A laboratory instrument has a painted steel cabinet that is lowered over a finished chassis. We need the piece that ties the cabinet's wall to the chassis floor, at four places, 800 pieces a year.

Take the corner between the wall's inner face and the floor's top as datum. The wall is 1 mm steel and must stay smooth outside. The floor is 2 mm aluminium with a 4.5 mm hole, 15 mm in from the wall. An M4 screw comes up through it from below; once the cabinet is on, no spanner can be held on a nut in there.

People will lift the whole 35 kg by the cabinet. Assume that two of the four places carry it, 172 N each, pulling down on the screw.

An angle does this: one leg on the wall, one on the floor. I make it from 2 mm DC01, laser cut with one bend, so that it welds to the steel wall from inside and leaves no screw head outside.

The foot is 24 mm long and the upright 22 mm, both 30 mm wide. As nobody can hold a nut, the foot has a 5.4 mm hole for a pressed-in M4 clinch nut, 15 mm from the wall.

The weak place is the bend. From the screw to the upright's inner face is 13 mm, so 172 N gives 2,240 N mm. The section, 30 x 2² / 6 = 20 mm³, then sees 112 MPa, which mild steel bears. In 1 mm sheet the same bend would see four times that and yield.

The model, in build123d:

```python
"""Floor lug."""

from math import radians, tan
from build123d import *

SHEET = 1
BRACKET_T = 2
BEND_R = 1.5
CLINCH = {3: (4.2, 6.3, 1.5), 4: (5.4, 7.9, 2), 5: (6.4, 8.7, 2)}  # self-clinching nut: hole, body, height
Z = Vector(0, 0, 1)
LUG_HOLE = 15


def folded(points, t=SHEET, radii=None):
    """The section of a folded sheet. The points run along one face, the metal lies to their left; radii are inside radii."""
    p = [Vector(*q) for q in points]
    ways = [(b - a).normalized() for a, b in zip(p, p[1:])]
    lefts = [Z.cross(w) for w in ways]
    with BuildSketch() as section:
        with BuildLine():
            for depth in (0, t):
                last = p[0] + lefts[0] * depth
                for k, inside in enumerate(radii or [max(BEND_R, t)] * (len(p) - 2)):
                    radius = inside + t * (ways[k].cross(ways[k + 1]).Z > 0)
                    setback = radius * tan(radians(ways[k].get_angle(ways[k + 1])) / 2)
                    start, end = p[k + 1] - ways[k] * setback + lefts[k] * depth, p[k + 1] + ways[k + 1] * setback + lefts[k + 1] * depth
                    if (start - last).length > 1e-6:
                        Line(last, start)
                    TangentArc(start, end, tangent=ways[k])
                    last = end
                Line(last, p[-1] + lefts[-1] * depth)
            Line(p[0], p[0] + lefts[0] * t)
            Line(p[-1], p[-1] + lefts[-1] * t)
        make_face()
    return section.sketch


def holes(places, d, depth=4):
    with Locations(*places):
        Hole(d / 2, depth)


with BuildPart() as lug:
    extrude(Plane.YZ * folded([(0, 22), (0, 0), (24, 0)], BRACKET_T), amount=15, both=True)
    holes([Pos(0, LUG_HOLE, 0)], CLINCH[4][0])

result = lug.part
```
